The camera unit of our measuring machine rides up and down on a block that you'll design. Take the fixed plate's front face as zero for depth, and the screw's centreline and your block's mid-height for the rest.

Four rail carriages have their faces at 28 mm, 60 mm to each side and 38 mm up and down. Each has M4 threads on 26 x 26 mm. The 16 mm screw runs at 50 mm. Its nut is 50 mm long, with a 28 mm body and a 48 x 10 mm flange facing up, cut to 40 mm front and back. Six M5 screws on a 38 mm circle hold it, three to each side: one straight out sideways, and one 45 degrees either way from it.

The camera unit bolts to a flat at 75 mm, with M6 on 80 x 50 mm, the 80 upright. A read head needs a side face 92 mm from the centreline, on the left as seen from the front, with two M4 threads at 48 mm depth, 40 mm up and 20 mm down. A 16 mm buffer with an M5 stud goes on each end, 33 mm to the left and at 50 mm depth. The flat also takes two M4 threads for cables: a clip's standoff 86 mm to the right and 55 mm up, and a tie mount 75 mm to the left and 38 mm up.

All that moves up and down weighs 8.5 kg, and peak thrust is 2.2 kN. 40 a year.

Everything meets in one block, so I machine it from one piece of 6061-T6 and anodise it. It is 184 mm wide, 140 mm high and 47 mm thick, which fills the depth between the rail carriages and the camera unit. Both of those faces are simply faced parallel.

The nut goes inside, which puts the thrust in the middle of the block. Its bore is 28.04 mm and leaves 8 mm of metal behind and 11 mm in front. The flange sits in a notch 50 mm wide and 15 mm deep, so its screw heads don't take stroke from the buffer beside it. Below the nut a 20 mm hole clears the screw.

The M4 screws for the rail carriages go in from the front and clamp 16 mm, with their heads deep in counterbores. The width follows from the read head's face at 92 mm. Notch and bore need a set-up of their own, with the block on end. The lower buffer's thread needs it on its other end, and the read head's threads need it on its side.

The part in build123d (millimetres):

```python
"""Saddle. The origin is the brief's datum; X points up, Y to the left as seen from the front, and Z to the front."""

import math
from dataclasses import dataclass
from functools import cache
from build123d import *

GRANITE_TOP = 700
LEG_X = 635
LEG_FRONT = -400
LEG_BACK = -230
LEG_Y = (LEG_FRONT + LEG_BACK) / 2
FOOT_LOW = 740
FOOT_T = 35
FOOT_IN = 470
FOOT_WAIST = 580
FOOT_OUT = 690
FOOT_FRONT = -630
FOOT_TOP = FOOT_LOW + FOOT_T
TIE_W = 200
SHIM_T = 2
TIE_BACK = FOOT_FRONT + TIE_W
HEAD_X = -325
HEAD_BACK = -465
HEAD_PLATE_T = 15
SADDLE_Z, SADDLE_W, SADDLE_BORE_L = 1415, 184, 42
OPTICS_BACK = -555
CLIP_X = 86
CLIP_Z = (1715, 1470)
CLIP_STANDOFF = 45
Y_CHAIN_END = -370
LEAD_OVER = Y_CHAIN_END + 72.5
LEAD_ALONG = FOOT_WAIST + 22.5
LEAD_IN = TIE_BACK - 17.5
MOUNT_T = 2
MOUNT_REACH = 11
TIE_MOUNT_X = (300, 140)
SADDLE_MOUNT_Z = 1453
PITCH = {2: 0.4, 3: 0.5, 4: 0.7, 5: 0.8, 6: 1, 8: 1.25, 10: 1.5, 12: 1.75, 16: 2, 20: 2.5, 24: 3}
CLEAR = {2: 2.4, 3: 3.4, 4: 4.5, 5: 5.5, 6: 6.6, 8: 9, 10: 11, 12: 13.5}
SINK = {3: 6.5, 4: 8, 5: 10, 6: 11, 8: 15, 10: 18, 12: 20}
PILOT_PLAY = 0.04
SHOULDER = 6
SPIGOT = 2
LOCK_NUT_L = 12
VANE_T = 2
VANE_SCREW_W = 48


@dataclass(frozen=True)
class Guide:
    """A profile rail with its block, as the catalogue gives them."""
    size: int
    width: float
    height: float
    waist: float
    screw: int
    screw_length: int
    sink: float
    top: float
    gap: float
    block_w: float
    block_l: float
    steel_l: float
    holes: tuple
    thread_depth: float


@dataclass(frozen=True)
class Servo:
    watts: int
    torque: float
    rpm: int
    flange: float
    pilot: float
    circle: float
    screw: int
    shaft: float
    shaft_l: float
    length: float
    grams: int


@dataclass(frozen=True, eq=False)
class Slide:
    """One linear axis. In its frame X runs along the screw toward the motor, and Z stands on the mounting face."""
    name: str
    frame: Location
    fixed: str
    moving: str
    travel: tuple
    speed: float
    guide: Guide
    rail_l: float
    rail_at: float
    rail_gauge: float
    blocks: tuple
    servo: Servo
    screw: tuple  # diameter, lead
    nut: tuple  # body diameter, length, flange diameter, thickness, across flats, bolt circle, screw
    nut_holes: tuple  # their angles from each end of the flange
    height: float  # of the screw's axis
    housing: tuple  # the nut housing's middle, length, top
    width: float  # of housings and bearing blocks
    upright_t: float  # of the end support and the motor bracket
    bolt: tuple  # size, length, grip, distance apart
    pair: tuple  # angular contact pair: bore, outside, width
    floating: tuple  # deep groove bearing: bore, outside, width, circlip groove
    drive_end: tuple  # diameter, length
    coupling: tuple  # diameter, length, grip
    buffer: tuple  # diameter, length, stud, distances from the screw
    vane: tuple  # the read head plate's middle, along and across
    limit_lead: float  # from a limit sensor's beam to the buffers' touch

    @property
    def notch(self):
        """Width and depth of the recess that takes the nut's flange and its screws, which leaves the buffers their stroke."""
        return self.nut[2] + 2, self.nut[3] + self.nut[6]

    @property
    def vane_side(self):
        return 1 if self.vane[1] > 0 else -1

    @property
    def low_face(self):
        return self.housing[0] - self.housing[1] / 2 + self.travel[0] - self.buffer[1]

    @property
    def high_face(self):
        return self.housing[0] + self.housing[1] / 2 + self.travel[1] + self.buffer[1]

    @property
    def block_t(self):
        return SHOULDER + self.pair[2] + SPIGOT

    @property
    def journal_l(self):
        return self.pair[2] + LOCK_NUT_L + 1

    @property
    def thread(self):
        """Where the ball thread begins and ends."""
        return self.low_face - SHOULDER, self.high_face + SHOULDER

    @property
    def coupling_at(self):
        return self.thread[1] + self.journal_l + self.drive_end[1] - self.coupling[2]

    @property
    def motor_face(self):
        return self.coupling_at + self.coupling[1] - self.coupling[2] + self.servo.shaft_l

    def at(self, along, across=0, up=0, turn=0):
        return self.frame * Location((along, across, up), (0, 0, turn))

    def way(self, *direction):
        """A direction of this frame, in the machine's."""
        return tuple(round(v) for v in (self.frame * Pos(*direction)).position - self.frame.position)


GUIDE_25 = Guide(25, 23, 22, 16.6, 6, 25, 9, 40, 5.5, 48, 84, 58, (35, 35), 8)
GUIDE_15 = Guide(15, 15, 15, 11, 4, 20, 5.3, 28, 4.3, 34, 61.4, 39.4, (26, 26), 5)
Y = Slide("Y", Location(Plane((0, 0, GRANITE_TOP), (0, 1, 0), (0, 0, 1))), "base", "gantry", travel=(-205, 1040), speed=500,
          guide=GUIDE_25, rail_l=1760, rail_at=30, rail_gauge=2 * LEG_X, blocks=(-570, -205), servo=Servo(1000, 4, 2500, 80, 70, 90, 5, 19, 35, 191, 4100),
          screw=(25, 20), nut=(47, 57, 74, 12, 56, 60, 6), nut_holes=(-30, 30), height=44, housing=(-555, 80, FOOT_TOP - SHIM_T - GRANITE_TOP),
          width=140, upright_t=30, bolt=(10, 50, 34, 104), pair=(17, 35, 20), floating=(17, 35, 10, 16.2), drive_end=(15, 22), coupling=(44, 48, 18),
          buffer=(30, 30, 8, (53, -53)), vane=(-555, -100), limit_lead=20)
Z = Slide("Z", Location(Plane((HEAD_X, HEAD_BACK - HEAD_PLATE_T, 0), (0, 0, 1), (0, -1, 0))), "carriage", "slide", travel=(-5, 205), speed=100,
          guide=GUIDE_15, rail_l=400, rail_at=1500, rail_gauge=120, blocks=(SADDLE_Z - 38, SADDLE_Z + 38), servo=Servo(200, 0.64, 3000, 60, 50, 70, 4, 11, 30, 116, 1300),
          screw=(16, 5), nut=(28, 50, 48, 10, 40, 38, 5), nut_holes=(-45, 0, 45), height=50, housing=(SADDLE_Z, 140, HEAD_BACK - HEAD_PLATE_T - OPTICS_BACK),  # nut to DIN 69051-5
          width=84, upright_t=20, bolt=(6, 40, 28, 68), pair=(12, 28, 16), floating=(10, 26, 8, 9.6), drive_end=(10, 15), coupling=(26, 35, 12),
          buffer=(16, 24, 5, (33,)), vane=(SADDLE_Z + 10, SADDLE_W / 2), limit_lead=4)
UP, DOWN, RIGHT, LEFT, BACK, FRONT = (0, 0, 1), (0, 0, -1), (1, 0, 0), (-1, 0, 0), (0, 1, 0), (0, -1, 0)
ON = (Align.CENTER, Align.CENTER, Align.MIN)
UNDER = (Align.CENTER, Align.CENTER, Align.MAX)
SIDES = (1, -1)


def facing(way, *points):
    """Places at these points, with their Z pointing that way."""
    return [Location(Plane(p, RIGHT if way[0] == 0 else BACK, way)) for p in points]


def on_each(places, seats):
    return [p * s for p in places for s in seats]


def grid(dx, dy, z=0, way=UP):
    return facing(way, *[(a * dx / 2, b * dy / 2, z) for a in SIDES for b in SIDES])


def bolt_circle(circle, x, z, angles=(-45, 45)):
    """Points about the X axis, at the height z."""
    return [(x, s * circle / 2 * math.cos(math.radians(angle)), z + circle / 2 * math.sin(math.radians(angle))) for s in SIDES for angle in angles]


SADDLE = Z.at(SADDLE_Z)
CLIPS = facing(FRONT, *[(HEAD_X + CLIP_X, y, z) for y, z in zip((HEAD_BACK - HEAD_PLATE_T, OPTICS_BACK - CLIP_STANDOFF), CLIP_Z)])  # fixed, moving


def mount_at(p, way, reach):
    """A cable mount's place on a face that looks that way. From its screw it reaches to the lead, which passes over the point."""
    return Location(Plane(p, reach, way)) * Pos(-MOUNT_REACH, 0, 0)


FOOT_MOUNTS = [mount_at((x, y, FOOT_LOW), DOWN, reach) for x, y, reach in ((FOOT_OUT - 15, LEAD_OVER, BACK), (LEAD_ALONG, LEG_Y, RIGHT), (FOOT_IN + 15, LEAD_IN, BACK))]
TIE_MOUNTS = [mount_at((x, LEAD_IN, FOOT_TOP), DOWN, BACK) for x in TIE_MOUNT_X]
SADDLE_MOUNTS = [mount_at((HEAD_X - CLIP_X, OPTICS_BACK, SADDLE_MOUNT_Z), FRONT, LEFT)]


def housing_at(a):
    """The Z nut's flange faces its motor, above; the Y nut's faces away from its motor."""
    return a.at(a.housing[0], turn=180 * (a is Y))


def nut_at(a):
    return housing_at(a) * Pos(a.housing[1] / 2 - a.notch[1], 0, a.height)


def blocks(a):
    """Their grease nipples point away from each other."""
    return [a.at(u, s * a.rail_gauge / 2, turn=turn) for s in SIDES for u, turn in zip(a.blocks, (180, 0))]


def vane(a):
    return a.at(*a.vane, turn=90 - 90 * a.vane_side)


def buffers(a):
    middle, length, _ = a.housing
    return on_each([a.frame], [facing((s, 0, 0), (middle + s * length / 2, across, a.height))[0] for s in (-1, 1) for across in a.buffer[3]])


@dataclass
class Screws:
    """A set of like screws. Each seat is where a head bears, with Z toward the head; grip is the thickness clamped."""
    size: int
    length: float
    grip: float
    seats: list
    head: str = "Cap screw"

    @property
    def name(self):
        """Set screws, and the short screws that hold sheet and plastic, come with a patch of thread lock."""
        locked = self.head in ("Button screw", "Set screw") or (self.size, self.length) in ((4, 10), (5, 12))
        return f"{self.head} M{self.size}x{self.length}" + (", thread lock" if locked else "")

    def near(self, test):
        """Those whose seat passes the test."""
        return Screws(self.size, self.length, self.grip, [s for s in self.seats if test(s.position)], self.head)


def buttons(size, length, grip, seats):
    return Screws(size, length, grip, seats, "Button screw")


def studs(size, length, seats):
    """The male ends of standoffs and buffers."""
    return Screws(size, length, 0, seats, "Stud")


OPTICS_SCREWS = Screws(6, 16, 5.5, on_each([SADDLE], grid(80, 50, Z.housing[2] + 5.5)))
CLIP_STUD = studs(4, 8, [CLIPS[1] * Pos(0, 0, -CLIP_STANDOFF)])
FOOT_MOUNT_SCREWS, TIE_MOUNT_SCREWS, SADDLE_MOUNT_SCREW = (buttons(4, 8, MOUNT_T, on_each(places, [Pos(0, 0, MOUNT_T)])) for places in (FOOT_MOUNTS, TIE_MOUNTS, SADDLE_MOUNTS))


def block_screws(a):
    grip = a.guide.screw_length - a.guide.thread_depth + 1
    return Screws(a.guide.screw, a.guide.screw_length, grip, on_each(blocks(a), grid(*a.guide.holes, a.guide.top + grip)))


def nut_screws(a):
    _, _, _, flange_t, _, circle, size = a.nut
    return Screws(size, flange_t + 2 * size + (1 if size == 6 else 0), flange_t, on_each([nut_at(a)], facing(RIGHT, *bolt_circle(circle, flange_t, 0, a.nut_holes))))


def buffer_studs(a):
    return studs(a.buffer[2], 10, buffers(a))


def vane_screws(a):
    return Screws(4, 10, VANE_T, on_each([vane(a)], facing(BACK, (-30, VANE_T, VANE_SCREW_W), (30, VANE_T, VANE_SCREW_W))))


def seen_from(place, seats):
    return [place.inverse() * s for s in seats]


def clearance(screws, place, sink=0, d=None):
    """Clearance holes for the screws in the piece at that place, counterbored over the heads if sink is given."""
    with Locations(*seen_from(place, screws.seats)):
        Cylinder((d or CLEAR[screws.size]) / 2, screws.grip, align=UNDER, mode=Mode.SUBTRACT)
        if sink:
            Cylinder(SINK[screws.size] / 2, sink, align=ON, mode=Mode.SUBTRACT)


def thread_depth(screws):
    return math.ceil(screws.length - screws.grip + 2 * PITCH[screws.size])


def tapped(screws, place, through=0):
    """Their tapped holes: through that thickness, or blind and drilled three pitches deeper."""
    with Locations(*[s * Pos(0, 0, -screws.grip) for s in seen_from(place, screws.seats)]):
        Cylinder(screws.size / 2, through or thread_depth(screws), align=UNDER, mode=Mode.SUBTRACT)
        if not through:
            core = math.floor((screws.size - PITCH[screws.size]) * 10 + 0.5) / 10
            Cylinder(core / 2, thread_depth(screws) + 3 * PITCH[screws.size], align=UNDER, mode=Mode.SUBTRACT)


def block(xs, ys, zs, mode=Mode.ADD):
    """A box between these faces."""
    with Locations((sum(xs) / 2, sum(ys) / 2, sum(zs) / 2)):
        Box(*(abs(b - a) for a, b in (xs, ys, zs)), mode=mode)


def along_x(d, start, end, y=0, z=0, mode=Mode.ADD):
    """A cylinder that lies along X."""
    with Locations(((start + end) / 2, y, z)):
        Cylinder(d / 2, abs(end - start), rotation=(0, 90, 0), mode=mode)


def bore(d, mouth, end, z, lead=0.5):
    """A seat along X, with a lead-in at its mouth."""
    along_x(d, mouth, end, z=z, mode=Mode.SUBTRACT)
    with Locations(facing((1 if end > mouth else -1, 0, 0), (mouth, 0, z))):
        Cone(d / 2 + lead, d / 2, lead, align=ON, mode=Mode.SUBTRACT)


def run(face, axis, start, end, mode=Mode.ADD):
    """Extrudes a section along "x" (drawn in y, z), "y" (drawn in x, z) or "z", from start to end."""
    plane, way = {"x": (Plane.YZ.offset(start), RIGHT), "y": (Plane.XZ.offset(-start), BACK), "z": (Plane.XY.offset(start), UP)}[axis]
    extrude(plane * face, amount=end - start, dir=way, mode=mode)


def rounded(w, h, r):
    with BuildSketch() as section:
        RectangleRounded(w, h, r)
    return section.face()


def nut_seat(a, depth):
    """The notch and the bore for a ball nut."""
    (width, sunk), end = a.notch, a.housing[1] / 2
    block((end - sunk, end), (-width / 2, width / 2), (0, a.housing[2]), Mode.SUBTRACT)
    bore(a.nut[0] + PILOT_PLAY, end - sunk, end - sunk - depth, a.height)


@cache
def make_saddle():
    _, length, top = Z.housing
    with BuildPart() as saddle:
        run(rounded(length, SADDLE_W, 3), "z", Z.guide.top, top)
        along_x(Z.screw[0] + 4, -length, length, z=Z.height, mode=Mode.SUBTRACT)
        nut_seat(Z, SADDLE_BORE_L)
        clearance(block_screws(Z), SADDLE, top)
        for screws in (nut_screws(Z), buffer_studs(Z), OPTICS_SCREWS, vane_screws(Z), CLIP_STUD, SADDLE_MOUNT_SCREW):
            tapped(screws, SADDLE)
    return saddle.part


def direction(p):
    return [round(v, 4) + 0 for v in (p * Pos(0, 0, 1)).position - p.position]


result = make_saddle()
```
